This is the rear wall of a laboratory cabinet, 30 a year. Measure x from the centreline and z from the floor, in mm.
- Covers z 100 to 1,850 between side walls whose outer faces are at x ±360
- Frame threads M4 at x ±343, z 170, 600, 1,020, 1,400 and 1,790; they may be 1.5 off sideways
- Power inlet, body 28 x 58, at (-245, 1,262)
- Round sockets, bodies up to 23.6, at (-150, 880), (230, 235) and (130, 235)
- Each of the four sockets takes two M3 screws, 36 above and below its centre, from outside
- A 120 fan inside at (130, 1,230), M4 on a square of 105
- A removable cover, 356 x 226, at (-150, 1,103), with M4 screws at ±130 and ±104, gives access to relays
- Air also passes at (200, 1,060), (-150, 400) and (0, 1,480)
- No finger may get in; the wall is earthed

A wall with this many openings and no load is a job for one flat laser-cut sheet: 1.5 mm steel, powder-coated. It needs no bends, since ten screws hold it to the frame.

It is 714 wide, 3 short of each side wall's face. The frame holes are slots 7.5 long and 4.5 high, so an M4 screw can shift 1.75 either way, more than the 1.5 asked.

Sheet of 1.5 is too thin for a good thread. The holes for sockets and cover are therefore sized for clinch nuts: 4.2 for M3 and 5.4 for M4. The power inlet gets 29 x 59 and the round sockets 24.

The access opening is 320 x 190, which leaves the cover a lap of 18 all round. Its nuts sit 9 outside the upper and lower edges.

Each vent is nine slots of 90 x 5. Air passes, and a 12 mm test finger does not.

Paint insulates, so the ten screws can't be trusted to earth the wall. An M5 earth stud, a separate piece that the model leaves out, must be welded to the inside at (-290, 790) before coating. Its flange is kept free of paint and takes the lug of the earth lead.

The model, in build123d:

```python
"""Rear panel."""

import math
from build123d import *

UP = (0, 0, 1)
RIGHT = (1, 0, 0)
FRONT = (0, -1, 0)
REAR = (0, 1, 0)
CUT = Mode.SUBTRACT
CLEAR = {3: 3.4, 4: 4.5, 5: 5.5, 6: 6.6}


def grid(dx, dy, about=(0, 0)):
    return [(about[0] + i * dx, about[1] + k * dy) for i in ((-1, 1) if dx else (0,)) for k in ((-1, 1) if dy else (0,))]


def on_y(points, y):
    return [(x, y, z) for x, z in points]


WIDTH = 720
HEIGHT = 1850
SKIRT = 100
SKIN = 1.5
WALL_SLOT = 7.5
PANEL_SCREW_Z = (170, 600, 1020, 1400, 1790)
MAINS_INLET, NETWORK_SOCKET, DRAIN_OUTLETS, EXHAUST = (-245, 1262), (-150, 880), [(230, 235), (130, 235)], (130, 1230)  # in the rear wall
SOCKET_SCREWS, FAN_SCREWS = grid(0, 36), grid(52.5, 52.5)
ACCESS = (-150, 1103)
ACCESS_OPENING = (320, 190)
ACCESS_SCREWS = grid(130, 104)
CLINCH_HOLE = {3: 4.2, 4: 5.4, 5: 6.4}
POST_X = 343
MIDDLE_Z = 985
UPPER_Z = 1350
HEATER = (-150, 505)


def seat(at, way, turn=0):
    """A place whose z points the given way; its x points right if that way is upright, else up."""
    return Location(Plane(at, x_dir=UP if abs(way[2]) < 0.5 else RIGHT, z_dir=way)) * Rot(0, 0, turn)


def span(size, middle=0):
    return (middle - size / 2, middle + size / 2)


def corners(points):
    """The edges (start, middle of an arc or None, end) of a closed outline. A third value rounds that corner or, if negative, chamfers it."""
    ends = []
    for before, here, after in zip(points[-1:] + points[:-1], points, points[1:] + points[:1]):
        p, size = Vector(here[:2]), here[2] if len(here) > 2 else 0
        a, b = (Vector(before[:2]) - p).normalized(), (Vector(after[:2]) - p).normalized()
        half = math.radians(a.get_angle(b)) / 2
        back = size / math.tan(half) if size > 0 else -size
        ends.append((p + a * back, p + (a + b).normalized() * (size / math.sin(half) - size) if size > 0 else None, p + b * back))
    edges = [edge for corner, following in zip(ends, ends[1:] + ends[:1]) for edge in (corner, (corner[2], None, following[0]))]
    return [edge for edge in edges if (edge[0] - edge[2]).length > 1e-4]


def outline(points, plane=Plane.XY):
    return plane * Face(Wire([Edge.make_line(a, b) if m is None else Edge.make_three_point_arc(a, m, b) for a, m, b in corners(points)]))


def block(xs, ys, zs, mode=Mode.ADD, r=0, along="z"):
    """A box between two values on each axis, with the edges along one axis rounded."""
    (x0, x1), (y0, y1), (z0, z1) = sorted(xs), sorted(ys), sorted(zs)
    plane, (u0, u1), (v0, v1), way, length = {
        "z": (Plane.XY.offset(z0), (x0, x1), (y0, y1), UP, z1 - z0),
        "y": (Plane.XZ.offset(-y0), (x0, x1), (z0, z1), REAR, y1 - y0),
        "x": (Plane.YZ.offset(x0), (y0, y1), (z0, z1), RIGHT, x1 - x0),
    }[along]
    extrude(outline([(u0, v0, r), (u1, v0, r), (u1, v1, r), (u0, v1, r)], plane), length, dir=way, mode=mode)


def rods(d, points, way, length, mode=Mode.ADD):
    with Locations(*[seat(p, way) for p in points]):
        Cylinder(d / 2, length, align=(Align.CENTER, Align.CENTER, Align.MIN), mode=mode)


def holes(d, points, way, depth):
    rods(d, points, way, depth, CUT)


def slots(points, y0, y1, upright):
    """Slots for M4 screws along y."""
    for x, z in points:
        sizes = (CLEAR[4], WALL_SLOT) if upright else (WALL_SLOT, CLEAR[4])
        block(span(sizes[0], x), (y0, y1), span(sizes[1], z), CUT, r=CLEAR[4] / 2, along="y")


def moved(points, by):
    return [(x + by[0], y + by[1]) for x, y in points]


REAR_SOCKET_SCREWS = [point for socket in (MAINS_INLET, NETWORK_SOCKET, *DRAIN_OUTLETS) for point in moved(SOCKET_SCREWS, socket)]

sheet = (-SKIN, 0)
with BuildPart() as p:
    block(span(WIDTH - 4 * SKIN), sheet, (SKIRT, HEIGHT), r=2, along="y")
    slots([(x, z) for x in (-POST_X, POST_X) for z in PANEL_SCREW_Z], *sheet, upright=False)
    holes(CLEAR[4], on_y(moved(FAN_SCREWS, EXHAUST), 0), FRONT, SKIN)
    holes(CLINCH_HOLE[3], on_y(REAR_SOCKET_SCREWS, 0), FRONT, SKIN)
    block(span(29, MAINS_INLET[0]), sheet, span(59, MAINS_INLET[1]), CUT, r=2, along="y")
    holes(24, on_y([NETWORK_SOCKET, *DRAIN_OUTLETS], 0), FRONT, SKIN)
    block(span(ACCESS_OPENING[0], ACCESS[0]), sheet, span(ACCESS_OPENING[1], ACCESS[1]), CUT, r=8, along="y")
    holes(CLINCH_HOLE[4], on_y(moved(ACCESS_SCREWS, ACCESS), 0), FRONT, SKIN)
    with BuildSketch(Plane.XZ):  # exhaust grille and intake of the electrics, and vents at the heater and over the chamber
        with Locations(EXHAUST, (200, MIDDLE_Z + 75), (HEATER[0], 400), (0, UPPER_Z + 130)):
            with GridLocations(0, 10, 1, 9):
                SlotOverall(90, 5)
    extrude(amount=SKIN, mode=CUT)

result = p.part
```
